On a tiny commutator, three copper segments lie round an insulating sleeve and have to stay put while coil ends are welded to their risers, and afterwards at up to 19,000 rpm. This part holds them down: their tracks, with the sleeve's ridges flush between them, measure 2.9 mm across, and each track meets its riser in a 0.15 mm inside radius. Counting from the risers' rear faces, a ring varistor with a 4.6 mm bore covers the first 0.5 mm and is soldered there, and the brushes begin at 1.05 mm with 0.1 mm of rotor float; it must insulate, and 200,000 are wanted a year.

Spinning barely loads it: a segment weighs about 0.01 g, which at 1.4 mm radius and 19,000 rpm pulls with some 0.06 N. Heat is the real demand, from welding and soldering right beside it, so I mould it in PPS with 40% glass.

The bore is 2.88 mm, 0.02 tight over the tracks and ridges, and epoxy run in afterwards locks it. On the riser side the bore opens at 45 degrees to 3.2 mm. Without that bevel the ring would ride up on the segments' inside radius and not reach the risers.

The outside is 4.5 mm, so the varistor drops over it and is centred for soldering. A thickness of 0.8 mm gives the ring a long grip and still leaves 0.25 mm to the brushes, more than the rotor's float.

The part in build123d (millimetres):

```python
"""Retaining ring. Its brush end is at z = 0; the bevelled end, at z = RING_T, lies against the risers' rear faces."""

from build123d import *

TIGHT = 0.02  # interference over the tracks and ridges, on the diameter
HUB_D = 2.6
SEGMENT_T = 0.15
TRACK_D = HUB_D + 2 * SEGMENT_T
RING_D, RING_T = 4.5, 0.8
BASE = (Align.CENTER, Align.CENTER, Align.MIN)

with BuildPart() as ring:
    Cylinder(RING_D / 2, RING_T, align=BASE)
    with Locations((0, 0, RING_T)):
        CounterSinkHole((TRACK_D - TIGHT) / 2, TRACK_D / 2 + SEGMENT_T, counter_sink_angle=90)

result = ring.part
```
